- Job: keep a 7 mm bundle of motor and encoder wires away from a pulley and reducer input that spin round it at up to 4,800 rpm, in the bending joint of a robot's wrist.
- It is fixed in the aluminium wrist, in a Ø24 seat 4 mm deep. Measure from that seat's floor.
- The bore round it is Ø19 and runs from 4 to 72.5 mm; it spins from 14 mm on. Screw heads on the pulley reach 75.5 mm.
- A cover lies at 99 mm, and the wires must turn sideways before it.
- The wrist swings ±130°, so the wires twist and slide in the tube all day. There is no other load.
- 5 to 40 °C, dry, some dust.
- One per robot, 150 robots a year.

Wires that twist in a tube all day wear on whatever they touch, and this tube carries no load. Acetal is slippery and easily turned, so I use it bare.

Outside it is Ø17.5, which leaves 0.75 mm all round in the spinning bore. The bore is Ø15, twice the bundle, and the wall 1.25 mm. At 80 mm long it ends 4.5 mm past the pulley's screw heads, so the wires come out clear of them, and 19 mm remain before the cover for the turn.

The collar is 4 mm thick and 0.09 mm larger than its seat. Fitted at 20 °C and cooled to 5 °C, acetal shrinks about 0.03 mm more than aluminium over 24 mm, so the press fit still grips. Both mouths are chamfered 0.6 mm for the wires.

The model, in build123d:

```python
"""J5 tube."""

from build123d import *

ADD = Mode.ADD
LEAD_IN = 0.6  # chamfer at both mouths of the tube
COLLAR_PRESS = 0.09
COLLAR = 4
J5_TUBE = (15, 17.5, 80, 24)
TUBE_END = (0.5, 1.5)
BARB_GROOVE, LINER_GAP = (0.5, 12), 2  # only for tubes with a snap-in liner; not used here


def turned(profile, mode=ADD, face=Plane.XY):
    """Revolves (radius, height) points about a face's normal."""
    section = Face(Wire.make_polygon([face.from_local_coords((r, 0, z)) for r, z in profile]))
    revolve(section, Axis(face.origin, face.z_dir), mode=mode)


def tube_profile(bore, d, length, collar, nose=TUBE_END, lined=0):
    """Both mouths are chamfered, and the free end is led in. lined: how far a snap-in liner reaches in from that end; 0, as here, means no liner and no groove."""
    r, rim, edge = d / 2, (collar + COLLAR_PRESS) / 2, LEAD_IN if nose == TUBE_END else LEAD_IN / 2
    (depth, width), middle = BARB_GROOVE, length - lined - LINER_GAP / 2
    high, low = middle + width / 2, middle - width / 2
    groove = [(bore / 2, high), (bore / 2 + depth, high - 2 * depth), (bore / 2 + depth, low + 2 * depth), (bore / 2, low)] if lined else []
    return [(bore / 2 + edge, 0), (rim - 0.5, 0), (rim, 0.5), (rim, COLLAR), (r, COLLAR), (r, length - nose[1]), (r - nose[0], length), (bore / 2 + edge, length),
            (bore / 2, length - edge), *groove, (bore / 2, edge)]


sizes = J5_TUBE
nose = TUBE_END
lined = 0

with BuildPart() as tube:
    turned(tube_profile(*sizes, nose, lined))

result = tube.part
```
